Four M6 screws hold a torch's metal foot to a robot's wrist, and each needs a part that keeps screw and washer from touching the foot. The screw sits in a well 16 mm across, whose floor is 5 mm thick with a 9.7 mm hole. Below the floor lies an insulating plate with a 9.5 mm seat, 4.5 mm deep, which must hold this part and close the gap to dust. The washer is 12 mm across with a 6.4 mm bore, and presses with 2.1 kN. Up to 40 V may stand across the part. Yearly need: 6,000.

Screw load and insulation meet in one small flanged sleeve, turned from phenolic laminate rod. Under the washer the pressure is 2.1 kN on 75 mm², or 28 MPa, which laminate bears in compression.

The flange is 14 mm across, so it drops freely into the 16 mm well, and 3 mm thick. From the washer's edge, dust has only 2 mm to bridge to the well's wall, so the wells must be kept clean.

The spigot passes the 5 mm floor and goes 4 mm into the plate, which makes the part 12 mm long. At 9.56 mm it clears the floor's hole and presses into the 9.5 mm seat. The seat is 0.5 mm deeper than the spigot needs, so the flange always beds first. The bore is 6.4 mm, and a 0.4 mm chamfer starts the press fit.

The part in CadQuery (millimetres):

```python
"""Wrist bush."""

import cadquery as cq

PRESS = 0.06
FOOT_H = 20
FOOT_WELL_L = 15
WASHER_BORE = 6.4
WRIST_BUSH_D, WRIST_BUSH_FLANGE, WRIST_BUSH_HOLE, WRIST_BUSH_LAP = 14, 3, 9.7, 4
WRIST_BUSH_SEAT, WRIST_BUSH_L = WRIST_BUSH_HOLE - 0.2, WRIST_BUSH_FLANGE + FOOT_H - FOOT_WELL_L + WRIST_BUSH_LAP

flange = cq.Workplane("XY").circle(WRIST_BUSH_D / 2).extrude(-WRIST_BUSH_FLANGE).faces(">Z").edges().chamfer(0.3)
seat = cq.Workplane("XY").circle((WRIST_BUSH_SEAT + PRESS) / 2).extrude(-WRIST_BUSH_L).faces("<Z").edges().chamfer(0.4)

result = (
    flange.union(seat)
    .faces(">Z")
    .workplane(origin=(0, 0, 0))
    .hole(WASHER_BORE)
    .edges(cq.selectors.RadiusNthSelector(0))
    .chamfer(0.3)
)
```
